The top of a stacker's mast needs a part that joins the two uprights, carries a sensor head in front of them, and lets a crane lift the 430 kg truck. Heights are from the floor, depths from the uprights' front face. The uprights are 91 mm deep, end at 1,735 mm, and have outer faces 490 mm apart, give or take the welding. An inner mast rises between them, so that space stays open. Carriage ribs pass outside, 20 mm from the uprights, from 42 mm behind the front face. The head's shelf has its underside at 1,683 mm, with three holes 110 mm apart, 115 mm ahead of the uprights. The head's shell is 327 mm wide and comes down to 1,686. Its rear screws, at 1,705 mm and 50 mm ahead of the uprights, are driven from the sides. An antenna with an M8 stud screws into the part's front at 1,664 mm, 112 mm left of the middle as seen from the front; the head's cables rise on the right. 150 a year.

A band bent round the front of the mast ties both uprights and leaves the middle open for the inner mast. It is 10 mm S235, laser-cut and bent twice. Inside it measures 492 mm, so a shim of about 1 mm on each side takes up the welding error.

The ribs pass 9 mm from its outer faces, and that decides the screws. Each side has two hexagon bolts, 23.5 mm behind the front face and clear of the ribs. Behind them are two countersunk screws, which the ribs can pass over.

The front stands 120 mm ahead of the uprights, under the shelf. Its upper edge is cut down to 1,683 mm over a width of 332, which clears the shell, and three M5 threads in that edge hold the shelf.

A 26 mm hole in each arm takes a shackle. Half the truck, 2.1 kN, pulls on 16 mm of steel above it and shears it with 7 MPa.

The model, in build123d:

```python
"""Crossmember. Heights are from the floor; y runs back from the truck's nose, and the uprights' front face is at y = 450."""

import math
from build123d import *

SIDES = (-1, 1)
PITCH = {3: 0.5, 4: 0.7, 5: 0.8, 6: 1, 8: 1.25, 10: 1.5, 12: 1.75}
CLEAR = {3: 3.4, 4: 4.5, 5: 5.5, 6: 6.6, 8: 9, 10: 11, 12: 13.5}
DRILL_POINT = 0.3  # height of a 118 degree point, per mm of diameter


def front(y):
    """A face that looks toward the nose; its spots are (x, height)."""
    return Plane.XZ.offset(-y)


def level(z):
    return Plane.XY.offset(z)


def flank(x):
    """A face that looks to the right; its spots are (y, height)."""
    return Plane.YZ.offset(x)


BODY_BACK = 450
MAST_HALF = 245
RAIL_TRACK = 71
RAIL_WALL = 10
RAIL_DEPTH = RAIL_TRACK + 2 * RAIL_WALL
MAST_Y, MAST_BACK = BODY_BACK + RAIL_DEPTH / 2, BODY_BACK + RAIL_DEPTH
CROSS_T, CROSS_FRONT, CROSS_LOW, CROSS_TOP, CROSS_HEEL, CROSS_DIP, CROSS_DIP_HALF = 10, 330, 1631, 1727, 1608, 1683, 166
CROSS_BOLT_Z = 1686
SHIM_T = 1
CROSS_HALF, CROSS_ROW_Y, CROSS_BOLT_PITCH, CROSS_SCREW_PITCH = MAST_HALF + SHIM_T + CROSS_T, 22, 48, 38
CROSS_BOLTS = [(MAST_Y - CROSS_ROW_Y, CROSS_BOLT_Z + side * CROSS_BOLT_PITCH / 2) for side in SIDES]
CROSS_SCREWS = [(MAST_Y + CROSS_ROW_Y, CROSS_BOLT_Z + side * CROSS_SCREW_PITCH / 2) for side in SIDES]  # countersunk, for the heel ribs pass over them
LIFTING_EYE_AT, LIFTING_EYE_D = (400, 1698), 26  # for a crane's shackles; the head's rear screws are driven through them
CROSS_ANTENNA = (-112, 1664)
SHELF_SCREWS = [(x, CROSS_FRONT + CROSS_T / 2) for x in (-110, 0, 110)]
SHELF_THREAD = 11


def upright(side, x):
    """A face that looks outward on either side; its spots are (y, height) on the right and (-y, height) on the left."""
    return Plane((side * x, 0, 0), x_dir=(0, side, 0), z_dir=(side, 0, 0))


def handed(side, spots):
    return [(side * y, z) for y, z in spots]


HANGING = (Align.CENTER, Align.CENTER, Align.MAX)


def outline(*corners):
    """A sketch through corners (x, y); a third number rounds that corner."""
    with BuildSketch() as sketch:
        Polygon(*[corner[:2] for corner in corners], align=None)
        for corner in corners:
            if len(corner) > 2:
                fillet(sketch.vertices().sort_by_distance((*corner[:2], 0))[0], corner[2])
    return sketch.sketch


def both_halves(*corners):
    """The corners of a right half, followed by their mirror images."""
    return [*corners, *[(-x, *rest) for x, *rest in reversed(corners) if x]]


def beside(path, distance):
    """The path moved to its left, with mitred corners."""
    ways = [(Vector(*b) - Vector(*a)).normalized() for a, b in zip(path, path[1:])]
    lefts = [Vector(-way.Y, way.X) for way in ways]
    mitres = [lefts[0], *[(a + b) / (1 + a.dot(b)) for a, b in zip(lefts, lefts[1:])], lefts[-1]]
    return [(x + distance * mitre.X, y + distance * mitre.Y) for (x, y), mitre in zip(path, mitres)]


def strip(path, thickness, radius):
    """The section of bent sheet that lies to the left of a path; radius is the inside one, for all bends or for each."""
    other, near, far = beside(path, thickness), [], []
    radii = radius if isinstance(radius, list) else [radius] * (len(path) - 2)
    for a, b, c, inner, r in zip(path, path[1:], path[2:], other[1:], radii):
        turns_left = (b[0] - a[0]) * (c[1] - b[1]) > (b[1] - a[1]) * (c[0] - b[0])
        near.append((*b, r + thickness * turns_left))
        far.append((*inner, r + thickness * (not turns_left)))
    return outline(path[0], *near, path[-1], other[-1], *reversed(far), other[0])


def seats(face, spots, height=0):
    """Places on a face, each with its z pointing out of it."""
    return [face.location * Pos(*spot, height) for spot in spots]


def seats_behind(face, spots, depth=0):
    """Places on the far side of a face, each with its z pointing away."""
    return [place * Rot(180, 0, 0) for place in seats(face, spots, -depth)]


def holes(diameter, places, depth):
    with Locations(*places):
        Cylinder(diameter / 2, depth, align=HANGING, mode=Mode.SUBTRACT)


def through(diameter, places, thickness):
    holes(diameter, [place * Pos(0, 0, 1) for place in places], thickness + 2)


def blind(diameter, places, depth):
    """Drilled holes that end in the drill's point."""
    holes(diameter, places, depth)
    with Locations(*[place * Pos(0, 0, -depth) for place in places]):
        Cone(0, diameter / 2, diameter * DRILL_POINT, align=HANGING, mode=Mode.SUBTRACT)


def core(size):
    """The tap drill for a coarse thread."""
    return math.ceil(round((size - PITCH[size]) * 10, 3)) / 10


def tapped(size, places, depth):
    """Blind threads, drilled three pitches deeper."""
    blind(core(size), places, depth + 3 * PITCH[size])
    holes(size, places, depth)


def countersunk(size, places, thickness):
    through(CLEAR[size], places, thickness)
    with Locations(*places):
        Cone(0, 1.12 * size, 1.12 * size, align=HANGING, mode=Mode.SUBTRACT)


SHELF_SEATS = seats(level(CROSS_DIP), SHELF_SCREWS)
CROSS_SCREW_SEATS = [place for side in SIDES for place in seats(upright(side, CROSS_HALF), handed(side, CROSS_SCREWS))]

half = CROSS_HALF
path = [(-half, MAST_BACK), (-half, CROSS_FRONT), (half, CROSS_FRONT), (half, MAST_BACK)]
with BuildPart() as band:
    extrude(level(CROSS_HEEL) * strip(path, CROSS_T, 1.6 * CROSS_T), CROSS_TOP - CROSS_HEEL)
    extrude(flank(0) * outline((CROSS_FRONT, CROSS_HEEL), (BODY_BACK, CROSS_HEEL), (CROSS_FRONT + 40, CROSS_LOW), (CROSS_FRONT, CROSS_LOW)), half, both=True,
            mode=Mode.SUBTRACT)
    extrude(front(CROSS_FRONT) * outline(*both_halves((CROSS_DIP_HALF, CROSS_DIP, 4), (CROSS_DIP_HALF, CROSS_TOP))), -CROSS_T, mode=Mode.SUBTRACT)
    through(CLEAR[10], seats(flank(half), CROSS_BOLTS) + seats_behind(flank(-half), CROSS_BOLTS), CROSS_T)
    countersunk(10, CROSS_SCREW_SEATS, CROSS_T)
    through(LIFTING_EYE_D, seats(flank(half), [LIFTING_EYE_AT]), 2 * half)
    through(8, seats(front(CROSS_FRONT), [CROSS_ANTENNA]), CROSS_T)
    tapped(5, SHELF_SEATS, SHELF_THREAD)

result = band.part
```
